Trough for a short crossed-roller guide, mounted on a 30 degree slope. A carrier slides in it, 17 mm each way.

Datum: slope's surface, y downhill.
- Below: M2 threads (0, ±16), 2 mm dowels (±6.55, 0) standing 2.7 high.
- Two outer guide bars, 3.9 wide, 4.5 high, 40 long, with M1.6 threads at x ±6.55, y ±5 and ±15. Their backs are 17 apart before the play is taken out; one needs a true reference, the other must be pushed in.
- Centre bar between them, 0.5 above the outer bars' seats. It can be run aside for access. A slot in its underside, 1 deep and 2.5 wide, takes a 2 x 4 limit pin at the centre.
- Carrier 17 wide, underside 5 above the bars' seats.
- Load: 10 N down, 10 N sideways at the carrier.
- 120 a year.

The bars need a straight floor and one straight wall, so a milled channel in 6061 does the whole job, 23 wide and 41 long.

The wall at x 8.5 is the reference and is 3 thick. The opposite one stands 0.5 back from its bar and is 2.5 thick; an M2 set screw at mid-length pushes that bar toward the rollers. The walls end 0.3 below the carrier.

The floor is 3.5 thick. That covers the 2.7 of dowel under the bars and lets the M2 heads sink 2.2 under the centre bar. Those screws are reached by running the centre bar to one side, then the other. The bars are screwed from below, with heads sunk so that the underside lies flat.

The limit pin's hole is 2.7 deep and ends on a step from a 1.7 pilot. The pin stands out by 1.3, reaches 0.8 into the slot, and cannot be pushed through.

The part in build123d (millimetres):

```python
"""Cradle."""

from build123d import *

SEATS = {1.6: (2, 3.4, 1.7), 2: (2.2, 4.2, 2.2), 4: (4.5, 8, 3.5)}  # by thread: clearance hole, counterbore, its depth
PIN_D = 2
PIN_PILOT = 1.7  # a pin with nothing under it stands on the step from this pilot hole
PIN_SLIP = 2.03  # oversize dowel reamer: the storey above slips over its two dowels
LIMIT_L = 4
LIMIT_OUT = 1.3
SHORT_BAR = 40
BAR_W = 3.9
BAR_SEAT = 2.5
BAR_PITCH = 10
GUIDE_W = 17
BAR_X = (GUIDE_W - BAR_W) / 2
WINDOW_W = 18
SEAM = 0.3
WEDGE_W = 23
CRADLE_L = 41
CRADLE_FLOOR = 3.5
CRADLE_SEAM = 0.4
CRADLE_H = CRADLE_FLOOR + 2 * BAR_SEAT - SEAM  # the carrier runs clear above the walls
CRADLE_GRID, CRADLE_DOWELS = (1, 32, 1, 2), [(-BAR_X, 0), (BAR_X, 0)]
UP = (Align.CENTER, Align.CENTER, Align.MIN)


def seat(d):
    hole, bore, deep = SEATS[d]
    return hole / 2, bore / 2, deep


def bar_grid(length, rows=2):
    return 2 * BAR_X, BAR_PITCH, rows, length // BAR_PITCH


with BuildPart() as cradle:
    Box(WEDGE_W, CRADLE_L, CRADLE_H, align=UP)
    chamfer(cradle.edges().group_by(Axis.Z)[0], CRADLE_SEAM)
    with Locations(((GUIDE_W - WINDOW_W) / 4, 0, CRADLE_FLOOR)):  # the wall at +x is the guide's datum
        Box((GUIDE_W + WINDOW_W) / 2, CRADLE_L, CRADLE_H, align=UP, mode=Mode.SUBTRACT)
    with Locations((0, 0, CRADLE_FLOOR)), GridLocations(*CRADLE_GRID):
        CounterBoreHole(*seat(2))
    with Locations(CRADLE_DOWELS):
        Hole(PIN_SLIP / 2)
    with Locations((0, 0, CRADLE_FLOOR)):
        CounterBoreHole(PIN_PILOT / 2, PIN_D / 2, LIMIT_L - LIMIT_OUT)
    with Locations(Rot(180, 0, 0)), GridLocations(*bar_grid(SHORT_BAR)):
        CounterBoreHole(*seat(1.6))
    with Locations(Plane.YZ), Locations((0, CRADLE_FLOOR + BAR_SEAT)):
        Hole(2 / 2)

result = cradle.part
```
